A motor's holding brake clamps a friction disc, and this hub passes the disc's torque to the shaft while the disc stays free to slide. Distances are from the shaft's shoulder, toward the brake.

- Shaft seat: 12.97 mm; the shoulder is 15 mm across.
- Key 4 mm wide, from 0.5 to 8.5 mm; its top is 8.0 mm from the axis.
- Friction disc: 4 mm thick, from 5.4 to 9.4 mm. Its hole will be cut to suit the hub, with 0.1 mm of play and a 0.5 mm lead-in at each end. It rubs outside a 28 mm circle.
- A fixed plate with a 26 mm bore surrounds the hub from 3.5 to 5.4 mm.
- The armature lies at 9.4 mm and comes 0.15 mm nearer as the lining wears; the hub must not touch it.
- Torque: 1.1 Nm, both ways.
- The finished brake is slid on by hand.
- 40,000 a year, in dry air with some lining dust.

A square drives the disc on four flats and can be pressed straight from powder, so the hub is sintered steel with only its bore ground. Teeth cut in a solid blank would cost a machining step for 1.1 Nm.

The square is 18 mm across flats with 3 mm corner radii. That makes 23 mm across corners, 1.5 mm clear of the fixed plate all round.

The keyway reaches 8.3 mm from the axis. Under a flat it would leave 0.7 mm of metal; turned to a corner it leaves 1.7 mm at the keyway's edges, behind the lead-in.

The hub is 9 mm long, so it ends 0.4 mm short of the armature, and 0.25 mm when the lining is worn. The end that enters the disc has a 0.5 mm lead-in for fitting by hand. It finishes in a 0.15 mm flat land, which spares the press punch a feather edge. The land is wider than the 0.05 mm of play a side, so the lead-in of the disc's hole guides the disc over it. The 13 mm bore leaves 0.03 mm for adhesive beside the key.

The model, in FreeCAD:

```python
"""Brake hub. Origin: the middle of the end that enters the friction disc; the shaft's shoulder is at z = 9."""

import FreeCAD as App
import Part
from FreeCAD import Vector

HUB_SEAT_D = 13
KEY_W = 4
KEYWAY_DEPTH = 1.8
HUB_AF = 18
HUB_R = 3
HUB_L = 9
HUB_LEAD_IN, HUB_LAND = 0.5, 0.15


def oblong(width, height, radius, length):
    block = Part.makeBox(width, height, length, Vector(-width / 2, -height / 2, 0))
    corners = [e for e in block.Edges if e.BoundBox.ZLength > length / 2]
    return block.makeFillet(radius, corners)


def hub_square(length, more=0):
    """The hub's outline, so much larger a side."""
    block = oblong(HUB_AF + 2 * more, HUB_AF + 2 * more, HUB_R + more, length)
    return block.rotated(Vector(0, 0, 0), Vector(0, 0, 1), 45)


def hub_keyway():
    width = KEY_W + 0.04
    return Part.makeBox(HUB_SEAT_D / 2 + KEYWAY_DEPTH, width, HUB_L + 2, Vector(0, -width / 2, -1))


def hub_nose():
    """The lead-in at the end that enters the friction disc."""
    nose = hub_square(2 * HUB_LEAD_IN, -HUB_LAND)
    return nose.makeChamfer(HUB_LEAD_IN, [e for e in nose.Edges if e.CenterOfMass.z < 1e-4])


hub = hub_square(HUB_L - HUB_LEAD_IN).translated(Vector(0, 0, HUB_LEAD_IN))
hub = hub.fuse(hub_nose()).removeSplitter()
hub = hub.cut(Part.makeCylinder(HUB_SEAT_D / 2, HUB_L + 2, Vector(0, 0, -1)))
hub = hub.cut(hub_keyway())

result = hub.removeSplitter()
Part.show(result)
```
